- Shade of a reading lamp on a balanced arm; it hides the bulb from the side and houses the lampholder.
- Datum: the mouth's plane, on the shade's axis, z up.
- Bulb: 9 W LED, 60 mm across, from z = 16 to 124. Lampholder: 38 mm across, z = 98 to 152. A cap and switch stand above it; the switch's M10 neck comes out at the top, at z = 189, with its nut inside.
- Stem: flange curved to 33.5 mm radius, 25 x 15 mm, centred at z = 126.5, with a 10 mm nose and M3 screws 9.25 mm above and below.
- An M4 handle rod bolts on at z = 30, 15 degrees round from the stem, rising 12 degrees.
- Mass under 150 g: the arm's balance depends on it.
- Warm air must get out at the top. Hands will touch the rim.
- 30,000 a year.

Mass decides the material: 0.7 mm aluminium 3003 comes to about 127 g, where steel would be nearly three times that. It is one drawn shell, a dome 160 mm across at the mouth running into a housing of 33.5 mm radius that matches the stem's flange. So deep and narrow a top needs six draws with two anneals. The waist has a 2.5 mm radius, and the crown ends flat at 189 mm, where the switch's neck passes through a 10.5 mm hole.

The rim is curled outwards into a bead of 1.8 mm radius. It stiffens the thin mouth and hides the cut edge from fingers, and brings the width to 166 mm. Vents of 5 x 28 mm stand round the housing on 16 places; the stem takes one, and the other 15 give about 2,100 mm² for warm air. All holes are pierced after drawing, so they stay true. Powder coat finishes it.

The part in FreeCAD (millimetres):

```python
"""Shade."""

import math

import FreeCAD as App
import Part
from FreeCAD import Vector

STEM_Z = 126.5
FLANGE_PITCH = 18.5
FLANGE_HOLE = 3.2
NOSE_HOLE = 10.3
DOME_R, CAP_R, CAP_Z, SHADE_H, WAIST_R, BEAD_R = 80, 33.5, 157, 189, 2.5, 1.8
SHELL_T, BEAD_ARC = 0.7, 300  # the shade's sheet, and how far its rim is curled
FLANK_R, FLANK_ARC, VAULT_R = 145, 19, 86  # the dome's two arcs, from the mouth
VENTS, VENT_W, VENT_L, VENT_R, VENT_Z = 16, 5, 28, 1, 128
ROD_SIDE, ROD_RISE = -15, 12  # the rod stands to one side, so that it passes the arm
ROD_IN = 9
ROD_HOLE = 4.2
CROWN_HOLE = 10.5
VENT_ANGLES = [360 / VENTS * k for k in range(1, VENTS)]  # the stem takes the place of one vent
FLANGE_SCREWS = [-FLANGE_PITCH / 2, FLANGE_PITCH / 2]
O, X, Y, Z = Vector(0, 0, 0), Vector(1, 0, 0), Vector(0, 1, 0), Vector(0, 0, 1)
ROD_SEAT = (
    App.Placement(O, App.Rotation(Z, ROD_SIDE))
    * App.Placement(Vector(DOME_R - FLANK_R, 0, 0), App.Rotation(Y, 90 - ROD_RISE))
    * App.Placement(Vector(0, 0, FLANK_R), App.Rotation())
)


def polar(centre, radius, angle):
    """The point at an angle on a circle."""
    a = math.radians(angle)
    return centre + Vector(radius * math.cos(a), 0, radius * math.sin(a))


def revolved(curves):
    """The solid that a closed profile sweeps round the Z axis."""
    wire = Part.Wire([curve.toShape() for curve in curves])
    return Part.Face(wire).revolve(O, Z, 360)


def shade_form(inset):
    """Dome and socket housing as one solid, inset from the outer face."""
    flank = Vector(DOME_R - FLANK_R, 0, 0)
    vault = polar(flank, FLANK_R - VAULT_R, FLANK_ARC)
    waist_x = CAP_R + WAIST_R
    waist_angle = math.degrees(math.acos((waist_x - vault.x) / (VAULT_R + WAIST_R)))
    waist = polar(vault, VAULT_R + WAIST_R, waist_angle)
    cap = Vector(0, 0, CAP_Z)
    cap_r = CAP_R - inset
    top = SHADE_H - inset
    cap_angle = math.degrees(math.asin((top - CAP_Z) / cap_r))

    mouth = Vector(DOME_R - inset, 0, 0)
    flank_end = polar(flank, FLANK_R - inset, FLANK_ARC)
    vault_end = polar(vault, VAULT_R - inset, waist_angle)
    waist_end = polar(waist, WAIST_R + inset, 180)
    cap_start = Vector(cap_r, 0, CAP_Z)
    cap_end = polar(cap, cap_r, cap_angle)
    peak = Vector(0, 0, top)
    return revolved([
        Part.LineSegment(O, mouth),
        Part.Arc(mouth, polar(flank, FLANK_R - inset, FLANK_ARC / 2), flank_end),
        Part.Arc(
            flank_end,
            polar(vault, VAULT_R - inset, (FLANK_ARC + waist_angle) / 2),
            vault_end,
        ),
        Part.Arc(vault_end, polar(waist, WAIST_R + inset, 180 + waist_angle / 2), waist_end),
        Part.LineSegment(waist_end, cap_start),
        Part.Arc(cap_start, polar(cap, cap_r, cap_angle / 2), cap_end),
        Part.LineSegment(cap_end, peak),
        Part.LineSegment(peak, O),
    ])


BEAD_AT = DOME_R - SHELL_T + BEAD_R


def rim(radius, arc):
    """So many degrees of a ring round the mouth, curled outward."""
    centre = Vector(BEAD_AT, 0, 0)
    inner = radius - SHELL_T
    outer_start, outer_end = polar(centre, radius, 180), polar(centre, radius, 180 + arc)
    inner_start, inner_end = polar(centre, inner, 180), polar(centre, inner, 180 + arc)
    return revolved([
        Part.Arc(outer_start, polar(centre, radius, 180 + arc / 2), outer_end),
        Part.LineSegment(outer_end, inner_end),
        Part.Arc(inner_end, polar(centre, inner, 180 + arc / 2), inner_start),
        Part.LineSegment(inner_start, outer_start),
    ])


def shade_shell():
    """The shade without its rim."""
    shade = shade_form(0).cut(shade_form(SHELL_T))
    vent = Part.makeBox(
        CAP_R + 1, VENT_W, VENT_L, Vector(0, -VENT_W / 2, VENT_Z - VENT_L / 2)
    )
    long_edges = [e for e in vent.Edges if abs(e.tangentAt(e.FirstParameter).x) > 0.9]
    vent = vent.makeFillet(VENT_R, long_edges)
    for angle in VENT_ANGLES:
        shade = shade.cut(vent.rotated(O, Z, angle))
    nose = Part.makeCylinder(NOSE_HOLE / 2, CAP_R + 1, Vector(0, 0, STEM_Z), X)
    shade = shade.cut(nose)
    for z in FLANGE_SCREWS:
        screw = Part.makeCylinder(FLANGE_HOLE / 2, CAP_R + 1, Vector(0, 0, STEM_Z + z), X)
        shade = shade.cut(screw)
    rod = Part.makeCylinder(ROD_HOLE / 2, ROD_IN, Vector(0, 0, -ROD_IN / 2))
    rod.Placement = ROD_SEAT
    crown = Part.makeCylinder(CROWN_HOLE / 2, SHADE_H + 1)
    return shade.cut(rod).cut(crown)


result = shade_shell().fuse(rim(BEAD_R, BEAD_ARC))
Part.show(result)
```
